Below a tilting screen, this piece holds a keyboard of 355 × 135 × 20 mm and, beside it, a mouse of 55 × 100 × 32 mm, and neither may slide off when the screen's tilt leans them up to 7° toward the screen or 19° toward the operator. It is screwed down on a steel tongue, 76 mm wide, by four M3 threads 48 mm apart across and 75 mm apart front to back, and a hand may press with 15 N anywhere on it. Its weight hangs on a balanced arm, so it should be light, and 25 are needed a year.

The keyboard and the mouse side by side take 410 mm, so the tray is 420 mm wide. That parks the mouse but hardly lets it move sideways. A depth of 160 mm holds the keyboard clear of the bends.

I use 2.5 mm 5052 aluminium, laser cut, bent and powder coated. It weighs a third of steel and bends without cracking. A 12 mm lip along the front holds the keyboard when the tray leans to the operator, and one along the rear holds the mouse when it leans back. The ends stay open.

The tongue is 6 mm off the tray's middle, so the longer end overhangs it by 178 mm. There 15 N gives 2.7 N m, and even without the lips' help the stress is 2,670 ÷ (160 × 2.5² ÷ 6) = 16 MPa.

The four screws are countersunk so that the keyboard lies flat. An M3 head needs 1.7 mm of depth, which this sheet has.

The model, in CadQuery:

```python
"""Keyboard tray."""

import cadquery as cq

BOTH = (-1, 1)
CLEAR = {3: 3.4, 4: 4.5, 5: 5.5, 6: 6.6, 8: 9}
SUNK_HEAD = 2.24  # ISO 10642, times the thread
HANGER_SCREWS = (24, (160, 235))
DESK_W, DESK_D, DESK_T, DESK_LIP, DESK_X, DESK_REAR = 420, 160, 2.5, 12, -6, 112
DESK_SCREWS = [
    (-DESK_X - side * HANGER_SCREWS[0], DESK_REAR + DESK_D / 2 - y)
    for side in BOTH
    for y in HANGER_SCREWS[1]
]


def pan(width, height, t, depth):
    """A sheet about the origin, with flanges toward +z on its long sides, bent on an inside radius of one thickness."""
    inside = (
        cq.Workplane("XY", origin=(0, 0, t))
        .box(width, height - 2 * t, depth - t, centered=(True, True, False))
        .edges("|X and <Z")
        .fillet(t)
    )
    return (
        cq.Workplane("XY")
        .box(width, height, depth, centered=(True, True, False))
        .edges("|X and <Z")
        .fillet(2 * t)
        .cut(inside)
    )


def make_keyboard_tray():
    tray = pan(DESK_W, DESK_D, DESK_T, DESK_LIP)  # the rear lip keeps the mouse on when the screen leans back
    return (
        tray.copyWorkplane(cq.Workplane("XY", origin=(0, 0, DESK_T)))
        .pushPoints(DESK_SCREWS)
        .cskHole(CLEAR[3], SUNK_HEAD * 3, 90)
    )


result = make_keyboard_tray()
```
